Inside each wheel of a firefighting robot, three acetal planet gears drive an internal gear that turns the aluminium wheel shell. The planets are module 1 with 42 teeth, 20° pressure angle and 10 mm width, and their axes lie 31.5 mm from the wheel's. The shell has a 114 mm bore that ends at a shoulder, and a 3 mm pin stands 1.6 mm into that bore, 3 mm before the shoulder. Two more such pins are pressed in after the gear and stand behind it, their axes 11.55 mm before the shoulder. Peak torque is 18 N m either way, and the joint must hold while the shell heats and cools. Planets enter from the open end during assembly; 480 gears are needed a year.

Planets of 21 mm pitch radius on a 31.5 mm orbit reach 52.5 mm, which at module 1 gives 105 internal teeth. I turn the ring from C45 tube, cut the teeth on a gear shaper and blacken it; 480 a year don't pay for a broach of this size.

It is 10 mm wide, like the planets, and 113.94 mm outside, so it slides into the shell with a film of retaining compound. Aluminium grows more than steel when hot, so the bond alone isn't trusted with the torque. A keyway 3.2 mm wide, open at the end that goes in first, drops over the pin. The pin then carries 18 / 0.0562 = 320 N, about 68 MPa on its 1.57 mm of engagement. The open keyway would let the ring slide back out, so the two pins behind it hold it there, with 0.05 mm of play.

The keyway is only 1.7 mm deep. The wall outside the tooth roots is 3.2 mm, so 1.5 mm stays under it.

At the open end the teeth are coned over 1 mm, which guides the planets into mesh when the wheel is closed.

The model, in CadQuery:

```python
"""Ring gear. Slides into the shell on retaining compound, and is turned until its open keyway drops over the key pin. Hot or cold, that pin carries drive and brake (320 N).
z = 0 is the end where the planets enter; z = 10 rests on the shell's shoulder."""

import math
import cadquery as cq

SHELL_BORE = 57
RING_Z = 105
GEAR_W = 10
BACKLASH = 0.08
RING_PIN_AT = 55.4
RING_KEY, RING_KEYWAY = GEAR_W - 3, 3.2  # where the key pin stands along the ring, and the width of its open keyway


def polar(radius, degrees):
    return radius * math.cos(math.radians(degrees)), radius * math.sin(math.radians(degrees))


def gear(module, teeth, thinner, tip=1.0, root=1.25):
    """An involute gear's outline, 20 degrees, with a tooth on +x."""
    pitch = module * teeth / 2
    base, top, bottom = pitch * math.cos(math.radians(20)), pitch + tip * module, pitch - root * module
    middle = (bottom + top) / 2

    def half(r):
        roll = math.acos(base / r)
        return math.degrees((math.pi * module / 2 - thinner) / (2 * pitch) + math.tan(math.radians(20)) - math.radians(20) - math.tan(roll) + roll)

    outline = cq.Workplane("XY").moveTo(*polar(bottom, -half(bottom)))
    for k in range(teeth):
        mid = 360 * k / teeth
        if k > 0:
            outline = outline.lineTo(*polar(bottom, mid - half(bottom)))
        outline = (
            outline
            .threePointArc(polar(middle, mid - half(middle)), polar(top, mid - half(top)))
            .lineTo(*polar(top, mid + half(top)))
            .threePointArc(polar(middle, mid + half(middle)), polar(bottom, mid + half(bottom)))
        )
    return outline.close()


RING = [
    (RING_Z / 2 + 1.5, 0),
    (SHELL_BORE - 0.03, 0),
    (SHELL_BORE - 0.03, GEAR_W - 0.5),
    (SHELL_BORE - 0.03 - 0.5, GEAR_W),
    (RING_Z / 2 - 1, GEAR_W),
    (RING_Z / 2 - 1, 1),
]

ring_spaces = (
    gear(1, RING_Z, -BACKLASH, tip=1.25, root=1.05)
    .extrude(GEAR_W)
    .rotate((0, 0, 0), (0, 0, 1), 180 / RING_Z)
)

keyway = (
    cq.Workplane("YZ")
    .workplane(offset=RING_PIN_AT - 0.1)
    .center(0, GEAR_W)
    .slot2D(2 * (GEAR_W - RING_KEY) + 1 + RING_KEYWAY, RING_KEYWAY, 90)
    .extrude(3)
)

ring = (
    cq.Workplane("XZ")
    .polyline(RING)
    .close()
    .revolve(360, (0, 0, 0), (0, 1, 0))
    .cut(ring_spaces)
    .cut(keyway)
)

result = ring
```
